- The fixed top of a drone's panning camera head; the whole 2.3 kg hangs from it, at up to 3 g.
- Datum: the pan axis.
- Above: four M4 spacers at x and y = ±51; a motor drive on two M3 screws at x = ±16, y = −41; a slip ring, 12.5 mm body, on three M2.5 screws on an 18.5 mm circle.
- Below: a motor housing on four M3 screws on a 66 mm circle, at 45°. It has two 3 mm dowels at x = ±33, whose distance may stray by a few tenths.
- Also below: a 120 mm neck on four 2.9 mm screws on a 108 mm circle, and an angle reader on two M2.5 screws at x = −15, y = ±10.5.
- The reader must find its ring, inside the housing, in the same place after every service.
- Cable bushes for 6 mm holes at x = 25.5 and −21.
- 25 a year.

Everything here bolts to one plane or the other, so a flat disc does it: 5052 sheet, 3 mm thick and 170 mm across. The outer screws lie 72 mm from the axis, which leaves 13 mm to the edge. Three millimetres also gives the M2.5 screws more than six turns of thread, so the reader and slip ring need no nuts.

The reader sits on the disc and its ring in the housing, so the dowels must set the housing, not the screws in their clearance holes. Two round holes would bind when the dowels' distance strays. One dowel therefore fits a reamed hole. The other fits a slot, 4 by 3 mm, that points at the first: it stops the housing from turning and allows 0.5 mm either way.

The laser cuts the outline and the plain holes. The small threads and the reamed hole follow in a jig, and the slot is milled from that hole. Then the disc is painted, with the threads, the reamed hole and the slot plugged, since a coat of paint would keep the dowels and screws out.

The model, in CadQuery:

```python
"""Turret flange."""

from math import cos, radians, sin
import cadquery as cq


def polar(radius, angle):
    return radius * cos(radians(angle)), radius * sin(radians(angle))


def ring(radius, count, start=0):
    return [polar(radius, start + 360 * k / count) for k in range(count)]


def corners(x, y, centre=(0, 0)):
    return [(centre[0] + sx * x, centre[1] + sy * y) for sx, sy in ((1, 1), (-1, 1), (-1, -1), (1, -1))]


CLEAR = {2.5: 2.9, 3: 3.4, 4: 4.5, 5: 5.5, 6: 6.6}  # ISO 273 medium
TAPPING_CLEAR = 3.2
TURRET_BOLTS = corners(51, 51)
FLANGE_D, FLANGE_T = 170, 3
NECK_BOLTS = ring(54, 4)
PAN_BOLTS = ring(33, 4, 45)
PAN_DOWELS = ring(33, 2)
DOWEL_D = 3
DOWEL_SLOT_L = 4  # of each pair of dowels one locates in a round hole, and the other clocks in a slot that points at it
PAN_LOCATOR, PAN_CLOCK = PAN_DOWELS
SLIP_RING_HOLE = 12.8
SLIP_RING_BOLTS = ring(9.25, 3)
PAN_LEAD_HOLES = [(25.5, 0), (-21, 0)]
PAN_LEAD_D = 6
DRIVER_BOLTS = [(-16, 0), (16, 0)]
PAN_DRIVER_Y = -41
READER_X = -13
READER_BOLTS = [(-2, -10.5), (-2, 10.5)]


def shifted(points, dx, dy=0):
    return [(x + dx, y + dy) for x, y in points]


flange = (
    cq.Workplane("XY")
    .circle(FLANGE_D / 2)
    .pushPoints([(0, 0)]).circle(SLIP_RING_HOLE / 2)
    .pushPoints(PAN_LEAD_HOLES).circle(PAN_LEAD_D / 2)
    .pushPoints(TURRET_BOLTS).circle(CLEAR[4] / 2)
    .pushPoints(PAN_BOLTS + NECK_BOLTS + shifted(DRIVER_BOLTS, 0, PAN_DRIVER_Y)).circle(TAPPING_CLEAR / 2)
    .pushPoints(SLIP_RING_BOLTS + shifted(READER_BOLTS, READER_X)).circle(2.5 / 2)
    .pushPoints([PAN_LOCATOR]).circle(DOWEL_D / 2)
    .pushPoints([PAN_CLOCK]).slot2D(DOWEL_SLOT_L, DOWEL_D)
    .extrude(FLANGE_T)
)

result = flange
```
